- Dust cover over the welding wire spool on a robot, taken off by hand to change spools.
- Datum: the outer end of the spool's fixed hub, measured back toward the bracket.
- The hub's end has an M10 thread for a hand knob.
- Spool: 200 mm across, from 42.5 to 97.5 mm, turning. A back plate 234 mm across stands at 120.5 mm.
- A 6 mm pin on an ear of the back plate, 130 mm from the axis, ends at 102 mm and must stop the cover from turning.
- The wire leaves sideways at 70 mm, 41° clockwise from the pin seen from the knob, through an insulated eyelet in a grommet for a 20 mm hole and a 2 mm panel.
- Spatter and dust; no load but handling.
- 400 a year.

A round cup without load is a spinning job: at 400 a year a deep-drawing die would not pay. Soft 1050 aluminium spins easily, and 1.5 mm is stiff enough to handle and suits the grommet.

The cup is 262 mm across and 112 mm deep. That leaves 29 mm round the spool for the wire to swing across to its eyelet, and brings the wall onto the pin's radius. The corner has a 12 mm inside radius, easy for the spinning roller.

The closed end rests on the hub and has an 11 mm hole for the knob's stud, so one knob holds everything. The rim stops 10 mm short of the back plate; the cover keeps spatter off but doesn't seal. A notch 6.5 mm wide and 10 mm deep in the rim slips over the pin and keeps the 20 mm wire hole in line. Holes and notch are cut after spinning, and the rim's edges are broken for the hands.

CAD program (CadQuery, mm):

```python
"""Spool cover. z = 0 is the closed end's outer face, 1.5 mm outside the hub's end, and z runs toward the bracket; the pin's notch is on +y."""

import math
import cadquery as cq

CLEARANCE = {3: 3.4, 4: 4.5, 5: 5.5, 6: 6.6, 8: 9, 10: 11, 12: 13.5}

SPOOL_W = 55
BACK_PLATE_T = 1.5
HUB_FLANGE_T = 12
HUB_L = 122
FELT_T = 3
SPOOL_CARRIER_T = 8
FELT_AT = BACK_PLATE_T + HUB_FLANGE_T
SPOOL_FOOT = FELT_AT + FELT_T + SPOOL_CARRIER_T
SPOOL_COVER_R, SPOOL_COVER_H, SPOOL_COVER_T = 131, 112, 1.5
COVER_PIN_R = SPOOL_COVER_R - 1
COVER_PIN_D = 6
COVER_NOTCH = 10

SPOOL_COVER_BEND = 12
WIRE_HOLE_D, WIRE_HOLE = 20, (131, HUB_L + SPOOL_COVER_T - SPOOL_FOOT - SPOOL_W / 2)  # the wire's way out, in line with the spool's middle: angle, depth from the cover's outer face

wire_angle = math.radians(WIRE_HOLE[0])
wire_plane = cq.Plane(
    origin=(0, 0, WIRE_HOLE[1]),
    xDir=(0, 0, 1),
    normal=(math.cos(wire_angle), math.sin(wire_angle), 0),
)
wire_hole = cq.Workplane(wire_plane).circle(WIRE_HOLE_D / 2).extrude(SPOOL_COVER_R + 1)

notch = (
    cq.Workplane("XY", origin=(0, COVER_PIN_R, SPOOL_COVER_H - COVER_NOTCH))
    .rect(COVER_PIN_D + 2 * 0.25, 16)
    .extrude(COVER_NOTCH)
)

cover = (
    cq.Workplane("XY")
    .circle(SPOOL_COVER_R)
    .extrude(SPOOL_COVER_H)
    .faces("<Z")
    .edges()
    .fillet(SPOOL_COVER_BEND + SPOOL_COVER_T)
    .faces(">Z")
    .shell(-SPOOL_COVER_T)
    .faces("<Z")
    .workplane(origin=(0, 0, 0))
    .hole(CLEARANCE[10])
    .cut(wire_hole)
    .cut(notch)
)

result = cover
```
